The lamp's sliding rod stands upright beside the pole, and its light hangs on the pole's other side. I need the piece that leads over the top from one to the other.

Datum: the rod's axis, and the floor of the socket on top of the rod. The socket is 14.25 across and 9 deep, for a permanent joint. Your far end is horizontal, its axis 65 up and its face 145 out. There the shade's joint enters with a spigot 10.75 across and 16 long, and a shoulder 16 across. It is secured by a 2.5 pin from above, 7 in from your end face.

At the lowest setting a ball, 26 across, on the pole's top stands 43 out and 40 up, and you must not touch it. A hand lifting the shade can put 9 N m on the socket end. A flat cord, 6.5 x 3.7, is pushed through. Dry rooms, fully visible, 20,000 a year.

A single bent tube does the whole job and hides the cord. I choose steel, S235, 14 x 1.5: the outside fits the socket, and the 11 bore takes the spigot with 0.25 play for the bond.

The bend radius is squeezed from two sides. The end is 65 above the socket's floor, and the socket needs 9 mm of straight tube, so 55 on the centre line is about the largest that fits. It is nearly four diameters, which is easy on the bender and on the cord. A larger radius would also cut the corner closer to the ball. At 55, the inside of the bend passes the ball with 2.7 to spare.

Beyond the bend, 90 mm run straight to the end, so the pin hole lies well away from formed metal. It goes through the upper wall only.

At the socket, 9 N m on a section modulus of 167 mm³ gives 54 MPa. The tube is bent on a rotary-draw bender with some 40 mm to spare at the socket end, because the 10 mm of straight that stays there is too short for the tools to hold. It is then sawn to length, deburred, drilled, brazed into its socket and then painted.

The part in CadQuery (millimetres):

```python
"""Arm. Heights count from the rod's foot."""

import cadquery as cq

ROD_D = 14
ROD_WALL = 1.5
ROD_L, BEND_AT, BEND_R, REACH = 649, 661, 55, 174
RING_FLOOR = 2
ARM_END = 29
LOCK_PIN_D = 2.5
LOCK_PIN_AT = 36

top = BEND_AT + BEND_R
path = (
    cq.Workplane("YZ")
    .moveTo(0, ROD_L + RING_FLOOR)
    .lineTo(0, BEND_AT)
    .tangentArcPoint((BEND_R, top), relative=False)
    .lineTo(REACH - ARM_END, top)
)
arm = (
    cq.Workplane("XY", origin=(0, 0, ROD_L + RING_FLOOR))
    .circle(ROD_D / 2)
    .circle(ROD_D / 2 - ROD_WALL)
    .sweep(path)
)
lock_pin = (
    cq.Workplane("XY", origin=(0, REACH - LOCK_PIN_AT, top))
    .circle(LOCK_PIN_D / 2)
    .extrude(ROD_D)
)

result = arm.cut(lock_pin)
```
